- The shank of a drone's swinging leg, between the holder at its pivot and the fitting on its skid.
- Distances along the leg from the pivot: the holder's socket has its mouth at 54 mm and its floor at 24.5; the skid fitting's has its mouth at 379.5 and its floor at 407.5. Both are 25.1 mm wide and slit, to clamp.
- Each socket has a 2 mm pin, 4 mm from its floor, that sets the skid's direction. Seen from the pivot along the leg, the skid fitting's pin is a quarter turn anticlockwise from the holder's.
- A spring collar clamps on at 186 mm.
- Hard landing: 51 N across the leg at the skid, 417 mm from the pivot.
- Damage must be visible. 4,000 a year.

Between socket floors there are 407.5 − 24.5 = 383 mm, and that is the tube's length, cut from drawn 7075 of 25 mm diameter.

Bending is greatest at the holder's mouth: 51 N × 363 mm = 18.5 N m. A wall of 0.6 mm has a section modulus of 274 mm³, so the stress is 68 MPa, far below what 7075 bears. The tube weighs about 50 g. Carbon could crack under a clamp without showing it; this tube dents or bends where all can see.

Each end has one notch, 2.1 mm wide and 7 mm deep, in one wall only, a quarter turn from the other end's. The pins enter them as the tube is pushed home, so the leg can't be fitted askew. The notches only set the angle: twist from a landing on one skid end is for the clamps, and is to be tested.

The part in build123d (millimetres):

```python
"""Leg tube. Its skid end lies at z = 0; the pivot is up +z, 24.5 mm beyond the other end."""

import math
from build123d import *

CUT = Mode.SUBTRACT
TUBE_WALL = 0.6
DOWEL_D = 2
TUBE_D = 25
RAIL_X = 82.5
AXLE_Z = 383
TRACK = 550
FOOT_R = 12.5
LEG_L = math.hypot(TRACK / 2 - RAIL_X, AXLE_Z - FOOT_R)
LEG_START = -24.5
TEE_SEAT = 10
NOTCH_W = DOWEL_D + 0.1
NOTCH_L = 7
LEG_TUBE_L = round(LEG_L + LEG_START - TEE_SEAT, 1)


def tube(d, length, wall=TUBE_WALL):
    with BuildPart() as p:
        with BuildSketch():
            Circle(d / 2)
            Circle(d / 2 - wall, mode=CUT)
        extrude(amount=length)
    return p.part


with BuildPart() as p:
    add(tube(TUBE_D, LEG_TUBE_L))
    for way, end in (((0, -1, 0), 0), ((-1, 0, 0), LEG_TUBE_L)):
        with BuildSketch(Plane((0, 0, end), x_dir=(0, 0, 1), z_dir=way)):
            SlotOverall(2 * NOTCH_L, NOTCH_W)
        extrude(amount=TUBE_D, mode=CUT)

result = p.part
```
